- Closes the foot of a gantry's 90 mm square vertical ram and carries the tool flange below it.
- Datum: the ram's axis; x to the right, y to the back.
- The ram has M8 threads 24 mm deep at x, y ±22.5. Side cleats take M5 screws at x ±51, y −22.5.
- The flange is 80 mm across, with a 30 x 3 mm spigot, M6 screws at x ±10, y ±28, and a 6 mm pin at x 31.5.
- Two 6 mm air hoses at 6 bar come down inside the ram at x 20, y ±8, and a 5 mm signal cable near the front. The gripper must connect to all three outside the flange.
- A buffer's M8 stud enters at x −35, y 63. It takes 50 J in 26 mm, pushing the plate off the ram.
- Payload: 35 kg, about 1 kN when braking.
- 100 a year.

The buffer stands behind the ram and the cleats beside it, so the plate outgrows the ram: 120 mm wide, and from 50 mm in front of the axis to 78 mm behind.

I laser-cut it from 15 mm S235. That depth sinks the M8 heads 9 mm, so the flange covers them, and leaves 6 mm under each. It also has room for air ways drilled inside it. The buffer averages about 2 kN and pushes the plate off the ram, so the plate bends at its rear M8 screws, 40.5 mm away: 81 N m on the 92 x 15 mm that their counterbores leave, only 23 MPa.

Each hose ends in an M5 thread on top. A drilling from the right edge meets it and ends in an M5 port there, clear of the flange. The cable drops into a slot 11 mm deep, which leads to a socket thread in the front edge. The spigot's seat, the pin's hole and the flange's threads are made in one setting, so that the flange sits true. The plate is blackened.

CAD program (build123d, mm):

```python
"""Tool plate."""

from collections import namedtuple
from build123d import *

UP = (0, 0, 1)
DOWN = (0, 0, -1)
LEFT = (-1, 0, 0)
BACK = (0, 1, 0)
PITCH = {3: 0.5, 4: 0.7, 5: 0.8, 6: 1, 8: 1.25, 10: 1.5, 12: 1.75, 16: 2, 20: 2.5}
CLEARANCE = {3: 3.4, 4: 4.5, 5: 5.5, 6: 6.6, 8: 9, 10: 11}
COUNTERBORE = {5: (10, 5.5), 6: (11, 7), 8: (14, 9)}
LEAD_IN = 0.5
DOWEL = 6
Holes = namedtuple("Holes", "kind d depth way spots through sink pitch reach", defaults=[None])


def drilled(d, depth, way, spots, sink=None):
    return Holes("drill", d, depth, way, list(spots), True, sink, None)


def counterbored(m, depth, way, spots, deep=None):
    return drilled(CLEARANCE[m], depth, way, spots, (COUNTERBORE[m][0], deep or COUNTERBORE[m][1]))


def tapped(m, depth, way, spots, through=True, pitch=None, reach=None):
    return Holes("tap", m, depth, way, list(spots), through, None, pitch or PITCH[m], reach)


def reamed(d, depth, way, spots, through=True):
    return Holes("ream", d, depth, way, list(spots), through, None, None)


def pilot(h):
    """The drill that goes before the tap or reamer: its diameter and depth."""
    if h.kind == "tap":
        return round(h.d - h.pitch + 0.01, 1), h.reach or h.depth + (0 if h.through else 3 * h.pitch)
    return (h.d - 0.2, h.depth + (0 if h.through else 1.5)) if h.kind == "ream" else (h.d, h.depth)


def grid(first, second):
    return [(a, b) for a in first for b in second]


def row(pitch, count, middle=0):
    return [middle + (k - (count - 1) / 2) * pitch for k in range(count)]


RAM = 90
SLOT_OFF = 22.5
Z_BUFFER_AT = (-35, 63)
CORES = grid(row(2 * SLOT_OFF, 2), row(2 * SLOT_OFF, 2))
END_PLATE = (120, 128)
END_PLATE_Y = 14
END_PLATE_R = 8
TOOL_T = 15
TOOL_CIRCLE = 63
FLANGE_SPIGOT = (30, 3)
FLANGE_SCREWS = grid(row(20, 2), row(56, 2))
FLANGE_DOWEL_IN = 10
TOOL_PORTS = grid([20], row(16, 2))  # the hoses' fittings; drillings lead on to two M5 ports in the right edge
TOOL_POCKET, TOOL_POCKET_Y, TOOL_POCKET_DEEP = (8, 22), -28, 11  # leads the signal cable to its socket in the front edge
CLEAT = (12, 30, 36)
CLEAT_TIES = grid(row(RAM + CLEAT[0], 2), [-SLOT_OFF])
TOOL_PLATE_HOLES = [
    counterbored(8, TOOL_T, UP, [(x, y, -TOOL_T) for x, y in CORES]),
    tapped(6, TOOL_T, UP, [(x, y, -TOOL_T) for x, y in FLANGE_SCREWS]),
    reamed(DOWEL, FLANGE_DOWEL_IN, UP, [(TOOL_CIRCLE / 2, 0, -TOOL_T)], False),
    tapped(8, TOOL_T, UP, [(*Z_BUFFER_AT, -TOOL_T)]),
    counterbored(5, TOOL_T, UP, [(x, y, -TOOL_T) for x, y in CLEAT_TIES])]
AIR_INLETS = tapped(5, 6, DOWN, [(x, y, 0) for x, y in TOOL_PORTS], False)
AIR_OUTLETS = tapped(5, 8, LEFT, [(END_PLATE[0] / 2, y, -TOOL_T / 2) for _, y in TOOL_PORTS], False, reach=END_PLATE[0] / 2 - TOOL_PORTS[0][0])
TOOL_SOCKET_HOLE = tapped(10, 13, BACK, [(0, END_PLATE_Y - END_PLATE[1] / 2, -TOOL_T / 2)], False, 0.75)


def facing(point, way, across=None):
    """The place at point whose z runs along way."""
    return Plane(origin=point, x_dir=across, z_dir=way).location


def turned(profile):
    """A body of revolution about z, from (radius, z) corners."""
    with BuildPart() as body:
        with BuildSketch(Plane.XZ):
            Polygon(*profile, align=None)
        revolve(axis=Axis.Z)
    return body.part


def sink(*sets):
    """Cuts sets of holes into the piece that is being built."""
    for h in sets:
        drill, deep = pilot(h)
        profile = [(0, 0), (h.d / 2, 0), (h.d / 2, h.depth)] + [(drill / 2, h.depth), (drill / 2, deep)] * (not h.through) + [(0, deep)]
        if h.sink:
            wide, low = h.sink
            profile[1:2] = [(wide / 2, 0), (wide / 2, low), (h.d / 2, low)] if low else [(wide / 2, 0), (h.d / 2, (wide - h.d) / 2)]
        tool = turned(profile)
        add([facing(spot, h.way) * tool for spot in h.spots], mode=Mode.SUBTRACT)


def end_plate():
    with BuildSketch() as outline:
        with Locations((0, END_PLATE_Y)):
            RectangleRounded(*END_PLATE, END_PLATE_R)
    return outline.sketch


def recess(d, deep):
    """An H7 seat with its lead-in, going up from z = 0."""
    return turned([(0, 0), (d / 2 + LEAD_IN, 0), (d / 2, LEAD_IN), (d / 2, deep), (0, deep)])


with BuildPart() as plate:
    extrude(end_plate(), amount=-TOOL_T)
    add(Pos(0, 0, -TOOL_T) * recess(FLANGE_SPIGOT[0], FLANGE_SPIGOT[1] + LEAD_IN), mode=Mode.SUBTRACT)
    with BuildSketch():
        with Locations((0, TOOL_POCKET_Y)):
            SlotOverall(*TOOL_POCKET[::-1], rotation=90)
    extrude(amount=-TOOL_POCKET_DEEP, mode=Mode.SUBTRACT)
    sink(*TOOL_PLATE_HOLES, AIR_INLETS, AIR_OUTLETS, TOOL_SOCKET_HOLE)

result = plate.part
```
